- Front wall of a floor-standing case for servo drives. Users look in through it.
- Datum: the wall's bottom edge, at mid-width, on its outer face, seen from outside.
- The case is 280 mm wide over its side panels, each 1.2 mm thick. The wall is 371 mm high.
- Floor and lid have bent edges inside, 275.2 mm apart outside. M4 screws pass through side panel and wall into nuts there, 13 mm behind the datum face, and 13 mm from bottom and top.
- A glass pane, 220 x 344 x 4 mm, is taped on from inside. Its middle lies 12 mm to the left and 186 mm up.
- The wall must be earthed through its joints.
- Indoors; 300 a year.

At 300 a year, laser cutting and two bends need no special tool. The wall is 1.2 mm galvanised sheet, 277.6 mm wide, so that it fits between the side panels.

A 22 mm flange is bent back along each side. It stiffens the sheet round the large opening and lies between the side panel and the edges of floor and lid. One M4 screw at each corner then clamps three sheets. The flanges have plain 4.5 mm holes, as the nuts sit further in.

The window is 202 x 326 mm, which leaves the pane a 9 mm lap all round for its tape. As the pane sits off centre, the borders are about 26 mm on the left and 50 mm on the right.

The wall is powder coated, but its flanges and holes are masked. There bare zinc meets bare zinc and carries the earth.

The part in CadQuery (millimetres):

```python
"""Case front, lying on its outer face.

The origin is the middle of that face, y points up the wall, and x to the left as seen from outside.
CASE_Z, CASE_TOP and WINDOW_Z are heights over the room's floor; the wall's bottom edge is at CASE_Z.
"""

import cadquery as cq

CLEAR = {3: 3.4, 4: 4.5, 5: 5.5, 6: 6.6, 8: 9, 10: 11}
CASE_W = 280
CASE_Z = 14
CASE_TOP = 385
SHEET = 1.2
SHEET_R = 1.2
CASE_FLANGE = 22
WALL_W = CASE_W - 2 * SHEET
CASE_H = CASE_TOP - CASE_Z
CASE_SCREW_IN = 13
WINDOW_X = -12
WINDOW_Z = 200
WINDOW_W = 202
WINDOW_H = 326


def channel(width, length, height, r):
    """A block that stands on z = 0, with its two long bottom edges rounded."""
    return (
        cq.Workplane("XY")
        .box(width, length, height, centered=(True, True, False))
        .edges("|Y and <Z")
        .fillet(r)
    )


def case_channel(width, length, screw_y, screw_d, cutouts):
    """A panel that lies on z = 0, with a flange up at each side in x, and a screw hole at each end of each flange."""
    inside = channel(width - 2 * SHEET, length, CASE_FLANGE - SHEET, SHEET_R).translate((0, 0, SHEET))
    screws = (
        cq.Workplane("YZ")
        .pushPoints([(s * screw_y, CASE_SCREW_IN) for s in (-1, 1)])
        .circle(screw_d / 2)
        .extrude(width, both=True)
    )
    return channel(width, length, CASE_FLANGE, SHEET_R + SHEET).cut(inside).cut(screws).cut(cutouts)


WALL = (WALL_W, CASE_H, CASE_H / 2 - CASE_SCREW_IN, CLEAR[4])
CASE_MID = (CASE_Z + CASE_TOP) / 2


def front_cutouts():
    """Seen from inside, so x is reversed."""
    return (
        cq.Workplane("XY")
        .center(-WINDOW_X, WINDOW_Z - CASE_MID)
        .rect(WINDOW_W, WINDOW_H)
        .extrude(SHEET)
        .edges("|Z")
        .fillet(2)
    )


result = case_channel(*WALL, front_cutouts())
```
